A toy robot takes its commands from an infrared handset. The receiver sits in the middle of the chest, and this part covers it and lets the signal in. Distances run forward along the receiver's axis from the front of the circuit board behind it.

- Chest: a round window, 16.8 mm across at its rear face, 4 mm out, and 16.4 at its front face, 14 mm out. Behind it there is room for 18.9 mm across.
- Receiver: body 6 mm wide, from 4 mm below the axis to 3 above, front at 15.7 mm. Its lens, 4.6 mm across, ends at 17.4. Three leads, 2.54 mm apart, run back to the board 5 mm below the axis.
- The signal should also arrive from the side.
- A child may push on it with 30 N. It must not come out forwards.
- Indoor use; 100,000 a year.

The lens ends 3.4 mm ahead of the chest, so the cover has to be a dome around it, and a dome that passes infrared hears the handset from the side too. I mould it in opal polycarbonate, which is also tough enough for a child's finger. A 3 mm hole right in front of the lens gives it a clear view ahead.

The part goes in from behind. A flange 18.4 mm across and 1 mm thick cannot pass the 16.4 mm window. Behind the flange a skirt runs on and ends 0.05 mm short of the board, so a push lands on the board: 30 N on a ring of about 60 mm² is 0.5 MPa.

The body tapers from 16.2 to 15.8 mm, which leaves about 0.3 mm all round at the window's front and gives draft. Inside it is 13 mm across or more up to the dome, clear of receiver and leads. A shallow ring groove decorates the face.

The part in CadQuery (millimetres):

```python
"""Chest disc. Opal PC, which passes infrared. The receiver's black lens stands in its dome, ahead of the chest's front face (BEZEL_Y) and right behind the hole. The axis is y and forward is -y; the board's front is at y = -21.5."""

import cadquery as cq

DECK_Y = -25.5
KEY_FLANGE = 1.0
DOME_H = 3.0
DISC_D = 16.4
DISC_Y = -40.5
BEZEL_Y = -35.5
KEY_BOARD_Y = DECK_Y + KEY_FLANGE + DOME_H

r, foot = DISC_D / 2, KEY_BOARD_Y - 0.05
cap = (
    cq.Workplane("XY")
    .polyline([(r - 0.3, BEZEL_Y - 1), (r - 0.1, DECK_Y), (r + 1, DECK_Y), (r + 1, DECK_Y + KEY_FLANGE), (r + 0.1, DECK_Y + KEY_FLANGE), (r, foot), (r - 1.3, foot), (r - 1.7, BEZEL_Y - 1), (r - 3, DISC_Y + 1.8),
               (1.5, DISC_Y + 1.5), (1.5, DISC_Y), (5.1, DISC_Y + 0.2), (5.2, DISC_Y + 0.7), (6, DISC_Y + 0.9), (6.1, DISC_Y + 0.5)])
    .radiusArc((r - 0.3, BEZEL_Y - 1), -5)
    .close()
    .revolve(360, (0, 0, 0), (0, 1, 0))
)

result = cap
```
